- One sits at each end of a small servo motor's rotor and provides the metal that is taken away to balance it, up to about 1 g mm at each end.
- Shaft: a knurled 9.0 seat; the ring must stay put at 6000 rpm.
- Rotor core: 15.2 across, against one face of the ring.
- Magnet ring: 15.4 bore, 19.4 outside, 0.5 shorter than the core and bonded to it. The ring should also keep it from wandering if the bond ever fails, and must not short-circuit its field.
- The rotor goes in through a 20 mm stator bore.
- Standing parts begin 3.5 in front of the core's face.
- 100,000 a year.

Brass C360 suits both demands: it is non-magnetic, so it does not bridge the magnet's poles, and it drills cleanly. The ring is turned, bored and parted off the bar in one chucking.

- An outside of 17 mm covers the magnet's 15.4 bore by 0.8 mm all round, enough to catch it, and stays below the magnet's own 19.4.
- Thickness is 2.5 mm. A hole 2 mm across and 1.5 deep at radius 7 removes about 40 mg, or 0.28 g mm, so four holes side by side give the 1 g mm. The ring also stays 1 mm clear of the standing parts in front.
- The bore is 8.95, a press fit on the knurl.
- One face has 0.2 mm chamfers inside and out; the inner one starts the ring on the shaft.

The part in FreeCAD (millimetres):

```python
"""Balance ring."""

import FreeCAD as App
import Part
from FreeCAD import Vector

CORE_SEAT_D = 9  # knurled
CORE_FIT = 0.05
BALANCE_D, BALANCE_T = 17, 2.5


def turned(points):
    """A solid of revolution about z through (radius, z) points."""
    corners = [Vector(x, 0, z) for x, z in points]
    profile = Part.Face(Part.makePolygon(corners + corners[:1]))
    return profile.revolve(Vector(0, 0, 0), Vector(0, 0, 1), 360)


r, bore, c = BALANCE_D / 2, (CORE_SEAT_D - CORE_FIT) / 2, 0.2

result = turned([(bore + c, 0), (r - c, 0), (r, c), (r, BALANCE_T), (bore, BALANCE_T), (bore, c)])
Part.show(result)
```
